- Closes the back of a spindle-mounted counter and keeps its housing from turning. 50,000 a year; oil, 70 °C.
- Datum: spindle axis and outer back face; z runs inward.
- Plan: 33 wide, round end R16.5, flat end at y −30.5, corners cut 3.6.
- Machine: 6 mm wall hole at y −22, starting 1.7 behind the back; 3.3 N·m hand twist. Two 2 mm square pegs, 5 long, at x ±8, y −18. Free recess 27 across, 3.5 deep.
- Shaft: journal 15.9. Thrust ring 16 × 22 × 0.5, underside at z 7, pressed with 50 N.
- Case: rim at z 3, inner wall 0.8 inside the plan, 1.15 from z 4 up. Sealed for life.
- Two upright plates, 1.3 thick: inner faces x ±13, y −22.5 to −11.5, lower ends z 1.6. The left one (−x) also rests at z 5, y ±2.2.
- Idler gear: inner face x −11.4, axis y −11.6, z 15.3; hub 3.6 across, 0.3 proud of that face; must not slide inward.

PA6, injection moulded, gives the pin, bearing and sockets in one piece that can be welded to a nylon case. The weld tongue stands 0.9 mm inside the plan, so it overlaps the case by 0.25 mm over the last millimetre.

The twist puts 3.3/0.022 = 150 N on the torque pin. I make it 5.9 mm across and 5.5 long, so it enters the wall by 3.8 mm. It is cored from inside to avoid a thick lump, rounded at the root, and tied by a rib to both plate sockets. Its section modulus at the root is 19.2 mm³. Force at the tip's chamfer, 5 mm out, would give 150 × 5/19.2 = 39 MPa, more than the 30 MPa or so at which damp PA6 yields at 70 °C. But the pin tapers and bends away from the wall, so the force sits no farther out than the middle of the 3.8 mm in the wall, 1.7 + 1.9 = 3.6 mm: at most 150 × 3.6/19.2 = 28 MPa. The pin holds, but with little to spare, so damp first shots must be twisted with 3.3 N·m at 70 °C.

A boss bored 16.1 carries the shaft, and its top supports the thrust ring, centred by four ribs. The left socket has crush ribs 1.2 mm apart that grip the 1.3 mm plate. The right one is 1.6 wide and takes up the tolerance in length. A post, drafted 0.5° a side, stands about 0.25 mm from the idler's face and keeps it in place.

CAD program (CadQuery, mm):

```python
"""Base."""

import math

import cadquery as cq

half_width, nose, corner = 16.5, 30.5, 3.6
base_h = 3
edge_r = 0.6
wall, floor, deck_h, boss_h = 1.5, 1.6, 5, 7
thin_wall = 1.1
inner_r = 0.5
lead_in = 0.3
guard_y, guard_l = -8.2, 3
play = 0.2
end_play = 0.1
slack = 0.1
tenon_press, grip_r = 0.1, 0.3  # crush ribs in the left plate's socket
skirt = 0.8
tongue = skirt + slack
torque_pin_d, torque_pin_l, torque_pin_y = 5.9, 5.5, -22
recess_d, recess_h = 27.5, 3.5
peg_hole, peg_depth, peg_gap, peg_y = 2.1, 5, 16, -18  # drafted to 2 at the floor
pegs = [(-peg_gap / 2, peg_y), (peg_gap / 2, peg_y)]
shim_bore, shim_d, shim_t = 16, 22, 0.5  # the thrust ring, DIN 988
journal_d = shim_bore - slack
body_z = boss_h + shim_t
axis_z = 15.3
idler_w = 1.5
plate_x = 13
plate_t = 1.3
tenon_front = -22.5
tenon_back = -11.5
gear_x = end_play - plate_x


def level(z):
    return cq.Workplane("XY", origin=(0, 0, z))


def outline(inset=0):
    """The housing's plan: one round end and two cut corners."""
    r, front, cut = half_width - inset, inset - nose, corner - 0.6 * inset
    plan = (
        cq.Workplane("XY")
        .moveTo(-r, 0)
        .lineTo(-r, front + cut)
        .lineTo(cut - r, front)
        .lineTo(r - cut, front)
        .lineTo(r, front + cut)
        .lineTo(r, 0)
        .threePointArc((0, r), (-r, 0))
        .close()
    )
    return cq.Sketch().face(plan.val())


socket_x, socket_y, socket_l = plate_x + plate_t / 2, (tenon_front + tenon_back) / 2, tenon_back - tenon_front

base = level(0).placeSketch(outline()).extrude(base_h)
base = base.union(level(base_h).placeSketch(outline(tongue)).extrude(deck_h - base_h))  # weld tongue

pocket = (
    outline(tongue + thin_wall)
    .circle(recess_d / 2 + wall, mode="s")
    .push([(-socket_x, socket_y), (socket_x, socket_y)])
    .rect(plate_t + 2 * thin_wall, socket_l + 2 * thin_wall, mode="s")
    .reset()
    .vertices()
    .fillet(edge_r)
    .reset()
)
base = base.cut(level(deck_h).placeSketch(pocket).extrude(floor - deck_h, taper=1))
base = base.edges().filter(lambda e: abs(e.Center().z - floor) < 0.01).fillet(inner_r / 2)

# the torque pin runs up to the deck, and a rib ties it to both sockets
pin_rib = cq.Sketch().circle(torque_pin_d / 2).rect(2 * socket_x, thin_wall).clean()
base = base.union(
    level(floor).center(0, torque_pin_y).placeSketch(pin_rib).extrude(deck_h - floor, taper=1)
)

# a post keeps the idler on its stub
post = (
    level(deck_h)
    .center(gear_x + idler_w + play + thin_wall / 2, guard_y)
    .rect(thin_wall, guard_l)
    .extrude(axis_z - deck_h, taper=0.5)
    .edges(">Z")
    .chamfer(lead_in)
)
base = base.union(post)

flare = 2 * lead_in * math.tan(math.radians(30))
for x, room in ((-socket_x, slack), (socket_x, 3 * slack)):  # sockets; the right one takes up the tolerance in length
    width, length = plate_t + room, socket_l + slack
    base = base.cut(level(floor).center(x, socket_y).rect(width, length).extrude(deck_h - floor))
    base = base.cut(
        level(deck_h).center(x, socket_y).rect(width + flare, length + flare).extrude(-lead_in, taper=30)
    )

# four crush ribs grip the left plate
base = base.union(
    level(floor)
    .center(-socket_x, socket_y)
    .rarray(plate_t - tenon_press + 2 * grip_r, socket_l / 2, 2, 2)
    .circle(grip_r)
    .extrude(deck_h - floor - 2 * lead_in)
)

# rear bearing, and four ribs that carry and centre the shim ring
bearing = (
    cq.Sketch()
    .circle(journal_d / 2 + wall)
    .rect(shim_d + 2 * thin_wall, thin_wall, angle=45)
    .rect(shim_d + 2 * thin_wall, thin_wall, angle=135)
    .clean()
)
base = base.union(level(deck_h).placeSketch(bearing).extrude(body_z - deck_h, taper=1))
base = base.cut(level(boss_h).circle((shim_d + play) / 2).extrude(shim_t))
base = base.cut(level(0).circle((journal_d + play) / 2).extrude(boss_h))
base = base.cut(level(0).circle(recess_d / 2).extrude(recess_h, taper=1))

peg_boss = peg_hole + 2 * thin_wall
base = base.union(
    level(floor).pushPoints(pegs).rect(peg_boss, peg_boss).extrude(peg_depth + thin_wall - floor, taper=0.5)
)
base = base.cut(level(0).pushPoints(pegs).rect(peg_hole, peg_hole).extrude(peg_depth, taper=0.5))

torque_pin = (
    level(0)
    .center(0, torque_pin_y)
    .circle(torque_pin_d / 2)
    .extrude(-torque_pin_l, taper=0.5)
    .faces("<Z")
    .edges()
    .chamfer(inner_r)
)
base = base.union(torque_pin)
base = base.edges(cq.selectors.NearestToPointSelector((0, torque_pin_y, 0))).fillet(inner_r)
base = base.cut(
    level(deck_h)
    .center(0, torque_pin_y)
    .circle(torque_pin_d / 2 - wall)
    .extrude(wall - deck_h - torque_pin_l, taper=1)
)

result = base
```
